Carriage of a linear actuator; it joins load, guide and belt through a slotted beam. Millimetres: x from its middle along travel, y from the centre plane, z from the bed.
- Two ball blocks: 40 wide, tops at z 20.5, centres x ±32, each with four M3 threads on 15 x 28.
- Beam: slot 18 wide, z 43 to 45.8; inside 42.6 wide above z 26, 49 below.
- Belt holder: 17.1 wide (y -11.1 to 6), 66 long; its post (y -2 to 6) rises to z 40.2; M5 screws at x ±20, y 2.
- The belt's free run passes beside the holder: y 7.1 to 9.2, z 23 to 38.
- Seal band, 27 wide, arches through to z 55.9. Its holders start at x ±35, with M3 screws at (±30.5, ±18) into a floor at z 51.
- Resin cap that the band slides on: 50 long, 31.7 wide, 5.9 high, on the same floor, with two 9.8 mm pegs in the M5 screws' counterbores.
- Cover plate on top at z 57: M3 at (30.5, -24.5) and (-30.5, 24.5).
- Load: four M6 on 42 x 44; 5 mm pins at y ±22.
- Stops meet it at x ±44, y ±15.5, z 29.
- A 10 x 2 switch magnet each side, z 19.
- 15 kg, 222 N thrust, 17 N m pitching. 1,500 a year.

The neighbours set many widths and heights, and along x they ask mostly for holes and pockets. That suits a 6063 extrusion, 88 mm long to meet the stops and cut back to 70 mm above the saddle for the band holders.

- The neck is 17 mm wide, 0.5 mm clear of the slot on each side. The wings run 0.7 mm above the beam.
- One skirt locates the blocks' edges and the other stands 0.2 mm off, so both blocks line up on one face.
- A 1.2 mm deep groove takes the belt holder's post. Its closed end takes thrust one way, and the clamped M5 joint the other.
- 6.2 mm access holes let the M3 block screws go in from above. This is done before the carriage slides into the beam, whose lips then cover the screws.
- The M6 threads run through the wings, 10.5 mm long.
- A 32 mm wide channel takes the resin cap and lets the band through.

The block seat is milled first and the top is then faced parallel to it. Anodising is masked where fits and threads matter.

CAD program (FreeCAD, mm):

```python
"""Table."""

import math

import FreeCAD as App
import Part
from FreeCAD import Vector

TABLE_TOP = 60
BODY_H = 45.8
LIP_T = 2.8
PAD_H = 6.5
PIN_D = 5
PIN_SLOT = 6
PIN_DEPTH = 5
GUIDE_H = 14
BLOCK_W = 40
BLOCK_HOLES = (15, 28)
BLOCK_TOP = PAD_H + GUIDE_H
BLOCK_SPAN = 64
TABLE_L, TABLE_W, TABLE_GAP, TABLE_EDGE = 70, 60, 0.7, 1.2
PLATE_T = 3.04
WING_Z, WING_TOP = BODY_H + TABLE_GAP, TABLE_TOP - PLATE_T
LOAD_X, LOAD_Y = 42, 44  # four M6 load threads; between them a 5 H9 hole, and a slot that points at it
PLATE_SCREW = (30.5, -24.5)
NECK_W, SADDLE_L, SADDLE_W, TUNNEL_W, TUNNEL_TOP = 17, 88, 39, 22.8, 39
SADDLE_TOP = BODY_H - LIP_T - TABLE_GAP
SKIRT_W, SKIRT_Z, SKIRT_PLAY = 47, (13, 25), 0.2  # beside the ball blocks; the skirt on +y is their datum edge
WAY_W, WAY_Z = 32, 51  # the band's way through the table
DIP_L, DIP_W, DIP_DEPTH = 7, 28.6, 2  # at each end of the way, so that the band touches only resin
BLOCK_SEAT, ACCESS_D = 39.4, 6.2
TAB_L = 8.5
TAB_Y = (14.5, 21.3)
TAB_SCREW = (30.5, 18)
MAGNET_D, MAGNET_T, MAGNET_Z = 10, 2, 19  # in both skirts, level with the switch recesses in the beam's sides: about 5 mT at a position switch
GRIP_L, GRIP_Y, GRIP_POST = 66, (-11.1, 6), -2
KEYWAY_DEPTH, KEYWAY_PLAY, KEYWAY_END = 1.2, 0.05, 6.4  # the holder's post lies in a groove of the table, against its closed end
GRIP_TOP = TUNNEL_TOP + KEYWAY_DEPTH
GRIP_SCREW = (20, 2)
GRIP_SEAT = GRIP_TOP + 2.7
GRIP_CBORE = 10
LEAD_IN = 0.4  # chamfer at the edges of the block seat and the skirts
GLUE_GAP = 0.1
CLEARANCE = {2: 2.2, 3: 3.4, 4: 4.5, 5: 5.5}
UP = Vector(0, 0, 1)
BOTH = (-1, 1)


def four(x, y, z):
    return [(i * x, j * y, z) for i, j in ((1, 1), (-1, 1), (-1, -1), (1, -1))]


def plate_screws(z):
    return [(side * PLATE_SCREW[0], side * PLATE_SCREW[1], z) for side in BOTH]


def block_holes(z):
    return four(BLOCK_HOLES[0] / 2, BLOCK_HOLES[1] / 2, z)


def block_screws(z):
    return [(side * BLOCK_SPAN / 2 + x, y, z) for side in BOTH for x, y, _ in block_holes(z)]


def grip_screws(z):
    return [(side * GRIP_SCREW[0], GRIP_SCREW[1], z) for side in BOTH]


MAGNETS = [((0, side * SKIRT_W / 2, MAGNET_Z), Vector(0, side, 0)) for side in BOTH]


def box(u0, u1, v0, v1, r=0):
    return [(u0, v0, r), (u1, v0, r), (u1, v1, r), (u0, v1, r)]


def flipped(corners):
    return [(-u, v, r) for u, v, r in reversed(corners)]


def symmetric(half):
    return half + flipped(half)


def table_outline(stock=0):
    """The table's section; stock lies on its top, on its seat and inside its skirts."""
    seat, top, edge = BLOCK_TOP - stock, WING_TOP + stock, LEAD_IN + stock
    upper = [(SADDLE_W / 2, SADDLE_TOP, 0.5), (NECK_W / 2, SADDLE_TOP, 0.5), (NECK_W / 2, WING_Z, 0.5), (TABLE_W / 2, WING_Z, 0.5),
             (TABLE_W / 2, WING_TOP - TABLE_EDGE, 0), (TABLE_W / 2 - TABLE_EDGE - stock, top, 0), (WAY_W / 2, top, 0), (WAY_W / 2, WAY_Z, 0)]

    def leg(inside):
        tunnel = [(TUNNEL_W / 2, TUNNEL_TOP, 2), (TUNNEL_W / 2, seat + edge, 0), (TUNNEL_W / 2 + edge, seat, 0)]
        skirt = [(inside, seat, 0), (inside, SKIRT_Z[0] + edge, 0), (inside + edge, SKIRT_Z[0], 0), (SKIRT_W / 2, SKIRT_Z[0], 0.5), (SKIRT_W / 2, SKIRT_Z[1], 0.5)]
        return tunnel + skirt + [(SADDLE_W / 2, SKIRT_Z[1], 0.5)]

    return leg(BLOCK_W / 2 - stock) + symmetric(upper) + flipped(leg(BLOCK_W / 2 + SKIRT_PLAY - stock))


DIP = box(TABLE_L / 2 - DIP_L, TABLE_L / 2 + DIP_L, -DIP_W / 2, DIP_W / 2, 3.3)
OVERHANG = box(TABLE_L / 2, SADDLE_L / 2, -TABLE_W / 2, TABLE_W / 2)
KEYWAY = box(-SADDLE_L / 2 - KEYWAY_END, GRIP_L / 2, GRIP_POST - KEYWAY_PLAY, GRIP_Y[1] + KEYWAY_PLAY, KEYWAY_END / 2)
KEYWAY_STOP = box(GRIP_L / 2 - KEYWAY_END, GRIP_L / 2, GRIP_POST - KEYWAY_END / 2, GRIP_Y[1] + KEYWAY_END / 2, KEYWAY_END / 2 - 0.02)
TAB_POCKET = box(TABLE_L / 2 - TAB_L - 0.2, TABLE_L / 2 + TAB_L, -TAB_Y[1] - 0.2, TAB_Y[1] + 0.2, 3.3)
PIN_SLOT_OUTLINE = box(-PIN_D / 2, PIN_D / 2, LOAD_Y / 2 - PIN_SLOT / 2, LOAD_Y / 2 + PIN_SLOT / 2, PIN_D / 2)


def outline(corners, z=0):
    """A face through the corners at height z, each rounded by its radius."""
    points = [Vector(u, v, z) for u, v, _ in corners]
    arcs, ends = [], []
    for i, (_, _, r) in enumerate(corners):
        corner = points[i]
        if not r:
            ends.append((corner, corner))
            continue
        back = (points[i - 1] - corner).normalize()
        ahead = (points[(i + 1) % len(points)] - corner).normalize()
        half = back.getAngle(ahead) / 2
        inward = (back + ahead).normalize()
        start = corner + back * (r / math.tan(half))
        end = corner + ahead * (r / math.tan(half))
        middle = corner + inward * (r / math.sin(half) - r)
        arcs.append((i, Part.Arc(start, middle, end).toShape()))
        ends.append((start, end))
    arcs = dict(arcs)
    edges = []
    for i, (start, _) in enumerate(ends):
        last = ends[i - 1][1]
        if last.distanceToPoint(start) > 1e-6:
            edges.append(Part.LineSegment(last, start).toShape())
        if i in arcs:
            edges.append(arcs[i])
    return Part.Face(Part.Wire(edges))


def prism(corners, z, height):
    return outline(corners, z).extrude(UP * height)


def bore(points, out, d, depth):
    """Flat-bottomed holes into the face that looks along out."""
    return [Part.makeCylinder(d / 2, depth, Vector(*point), out * -1) for point in points]


section = outline(table_outline())
section.Placement = App.Placement(Vector(-SADDLE_L / 2, 0, 0), App.Rotation(Vector(1, 1, 1), 120))
table = section.extrude(Vector(SADDLE_L, 0, 0))

cuts = []
for end in (OVERHANG, flipped(OVERHANG)):
    cuts.append(prism(end, SADDLE_TOP, WING_TOP - SADDLE_TOP))
for groove in (KEYWAY, KEYWAY_STOP):
    cuts.append(prism(groove, TUNNEL_TOP, KEYWAY_DEPTH))
for pocket in (TAB_POCKET, flipped(TAB_POCKET)):
    cuts.append(prism(pocket, WAY_Z, WING_TOP - WAY_Z))
for dip in (DIP, flipped(DIP)):
    cuts.append(prism(dip, WAY_Z - DIP_DEPTH, DIP_DEPTH))
cuts += bore(four(LOAD_X / 2, LOAD_Y / 2, WING_TOP), UP, 6, WING_TOP - WING_Z)
cuts += bore(plate_screws(WING_TOP), UP, 3, WING_TOP - WING_Z)
cuts += bore(four(*TAB_SCREW, WAY_Z), UP, 3, WAY_Z - WING_Z)
cuts += bore([(0, -LOAD_Y / 2, WING_TOP)], UP, PIN_D, PIN_DEPTH)
cuts.append(prism(PIN_SLOT_OUTLINE, WING_TOP - PIN_DEPTH, PIN_DEPTH))
cuts += bore(block_screws(WING_TOP), UP, ACCESS_D, WING_TOP - BLOCK_SEAT)
cuts += bore(block_screws(WING_TOP), UP, CLEARANCE[3], WING_TOP - BLOCK_TOP)
cuts += bore(grip_screws(WAY_Z), UP, GRIP_CBORE, WAY_Z - GRIP_SEAT)
cuts += bore(grip_screws(WAY_Z), UP, CLEARANCE[5], WAY_Z - GRIP_TOP)
for point, out in MAGNETS:
    cuts += bore([point], out, MAGNET_D + GLUE_GAP, MAGNET_T + GLUE_GAP)

for tool in cuts:
    table = table.cut(tool)

result = table.removeSplitter()
Part.show(result)
```
